Below a hanging wall there is a gap of up to 200 mm down to a row of server racks, and its height changes from rack to rack. Close it along 2,434 mm. Racks are rolled out now and then: the part must give way by 90 degrees and come back by itself.

The wall's bottom edge is 30 mm deep. A slot runs along it, centred 7.5 mm from the outer face: mouth 6.4 mm, lips 2 mm thick, 11 mm wide inside and 8 mm deep. It should go in without tools. Air presses with up to 25 Pa, at up to 46 °C, and the installer can choose which side of the racks' edge it hangs. 1,000 a year.

A plain rubber flap follows uneven racks and needs no hinge. It is EPDM of a flame-retardant grade, extruded in one section and cut to length.

The drop is 330 mm, so 130 mm still lies against a rack at the widest gap. The flap is 3 mm thick and weighs about 35 Pa, which brings it back down after a rack has passed. That weight alone does not hold it against 25 Pa: hanging free it would swing about 45°. It must hang on the side where the pressure lays it against the racks. If that is the side to which racks are rolled out, it does not come back there by itself: a rack on its way back in carries the flap up and leaves it lying on the rack's top. From there it closes the gap by itself, and the drop is sized for that: at 45° the flap reaches 330 × cos 45° = 233 mm down, and the gap is up to 200 mm, so the air cannot lift it off the rack. With a drop of 254 mm it would reach only 180 mm down: the air could lift it and leak past, and it would have to be drawn out over the rack's edge by hand, each time.

The foot is a barbed dart. Its 5.8 mm stem passes the 6.4 mm mouth, and its 8 mm barbs catch behind the lips. A 3 mm bore lets it fold while it is pushed in. It is 6.5 mm high in the 8 mm slot. A head 10 mm wide bears on the wall's edge and closes the mouth.

CAD program (FreeCAD, mm):

```python
"""Skirt. x runs along the wall; y = 0 is the slot's centre, 7.5 mm from the wall's outer face, and z = 0 the wall's bottom edge."""

import FreeCAD as App
import Part
from FreeCAD import Vector

LENGTH = 2438
DROP = 330  # of the skirt below the wall; swung 45° by the air, it still reaches past the widest gap of 200
WALL = 2
EDGE_R = 0.5
SLOT_OPEN = 6.4
SHEET = 2
SIDE = LENGTH / 2 - SHEET  # half the skirt's length
SKIRT, SKIRT_HEAD = 3, 10  # it is dressed so that the higher pressure lays it against the racks
BARB, BARB_FLAT = 0.8, 0.4
DART_STEM, DART_NECK, DART_W, DART_TIP, DART_H, DART_BORE = 5.8, WALL + 0.3, SLOT_OPEN + 2 * BARB, 2, 6.5, 3  # push-in foot


def both_sides(half):
    """An outline that is symmetric about x = 0, from its right half."""
    return half + [(-x, y) for x, y in reversed(half) if x]


def bar(outline, length):
    """An outline in the YZ plane, extruded along x and centred on x = 0."""
    points = [Vector(-length / 2, y, z) for y, z in outline]
    return Part.Face(Part.makePolygon(points + points[:1])).extrude(Vector(length, 0, 0))


def dart(length):
    """A barbed foot, hollow so that it folds through the slot's mouth."""
    foot = bar(
        both_sides([(DART_STEM / 2, 0), (DART_STEM / 2, DART_NECK), (DART_W / 2, DART_NECK), (DART_W / 2, DART_NECK + BARB_FLAT), (DART_TIP / 2, DART_H)]),
        length,
    )
    bore = Part.makeCylinder(DART_BORE / 2, length, Vector(-length / 2, 0, DART_H / 2), Vector(1, 0, 0))
    return foot.cut(bore)


def skirt(length):
    body = bar(
        both_sides([(SKIRT_HEAD / 2, 0), (SKIRT_HEAD / 2, -SKIRT), (SKIRT / 2, -SKIRT), (SKIRT / 2, -DROP)]),
        length,
    )
    long_edges = [e for e in body.Edges if abs(e.tangentAt(e.FirstParameter).x) > 0.99]
    return body.makeFillet(EDGE_R, long_edges).fuse(dart(length)).removeSplitter()


length = 2 * SIDE

result = skirt(length)
Part.show(result)
```
